- Carries heat from a motor drive's transistors down to an aluminium plate inside a robot joint.
- Datum: the joint's axis on the plate's top, z up.
- Circuit board: underside at z = 10. The hot area is x = −3 to 17, y = −21.5 to −13.5.
- A bought gap pad, 20 × 8 × 1.2 mm and 3 W/m K, goes between; it should be squeezed to 1.0 mm.
- Encoder ring, turning: 42 mm across, top at z = 5.0. Its hub is 22 mm across and reaches z = 8.5.
- One joint has a post, 5 mm across flats, at (18.3, −31.6), running past the plate and the board.
- The plate is 4 mm thick and may be tapped.
- No load but the pad's squeeze.
- 1,800 a year.

The hot area lies above a turning ring, so the heat must go sideways before it can go down. That gives an L: a foot 7.9 mm wide outside the ring, and a tongue 3.4 mm thick reaching in over it. The section is constant, so I extrude it in 6063, saw it to length and drill it.

The top at z = 9 leaves the pad its 1.0 mm. The tongue's underside at 5.6 and the foot's face at y = −21.6 each clear the ring by 0.6 mm.

Even from the tongue's tip the path adds only 8 mm / (200 W/m K × 3.4 × 22 mm) = 0.5 K/W along the tongue and 9 mm / (200 W/m K × 7.9 × 20 mm) = 0.3 K/W down the foot, against 1 mm / (3 W/m K × 160 mm²) = 2.1 K/W in the pad, so thicker metal would gain little.

One end is sawn at 20°. Cut square, its corner would hit the post; now it clears by about 1.7 mm. Two countersunk M3 screws keep their heads out of the board's way.

The part in FreeCAD (millimetres):

```python
"""Heat block. Leads the transistors' heat from a gap pad into the encoder plate, and so by the aluminium posts to the housing. The mitre clears a cap post."""

import FreeCAD as App
import Part
from FreeCAD import Vector

CLEARANCE = {2: 2.4, 2.5: 2.9, 3: 3.4}
COUNTERSINK = 6.72  # ISO 10642 M3
BLOCK_X, BLOCK_Y, BLOCK_MITRE = (-4, 20), (-29.5, -21.6, -13.5), 20  # its ends; the foot's two sides and the tongue's tip
BLOCK_H, TONGUE_T, BLOCK_SCREWS = 9, 3.4, ((1, -25.5), (10, -25.5))

BLOCK_HOLES = [Vector(x, y, 0) for x, y in BLOCK_SCREWS]


def block_outline():
    """Corners (y, z) of the heat block's extrusion: a foot, and a tongue that reaches in over the encoder's ring."""
    back, front, tip = BLOCK_Y
    return [(back, 0), (front, 0), (front, BLOCK_H - TONGUE_T), (tip, BLOCK_H - TONGUE_T), (tip, BLOCK_H), (back, BLOCK_H)]


start, end = BLOCK_X
points = [Vector(start, y, z) for y, z in block_outline()]
block = Part.Face(Part.makePolygon(points + points[:1])).extrude(Vector(end - start, 0, 0))

mitre = Part.makeBox(30, 60, BLOCK_H + 2, Vector(end, BLOCK_Y[-1] - 30, -1))
mitre.rotate(Vector(end, BLOCK_Y[-1], 0), Vector(0, 0, 1), -BLOCK_MITRE)
block = block.cut(mitre)

hole_r, sink_r = CLEARANCE[3] / 2, COUNTERSINK / 2
sink_depth = sink_r - hole_r  # 90 degree countersink
for hole in BLOCK_HOLES:
    block = block.cut(Part.makeCylinder(hole_r, BLOCK_H + 2, hole - Vector(0, 0, 1)))
    block = block.cut(Part.makeCone(hole_r, sink_r, sink_depth, hole + Vector(0, 0, BLOCK_H - sink_depth)))

result = block.removeSplitter()
Part.show(result)
```
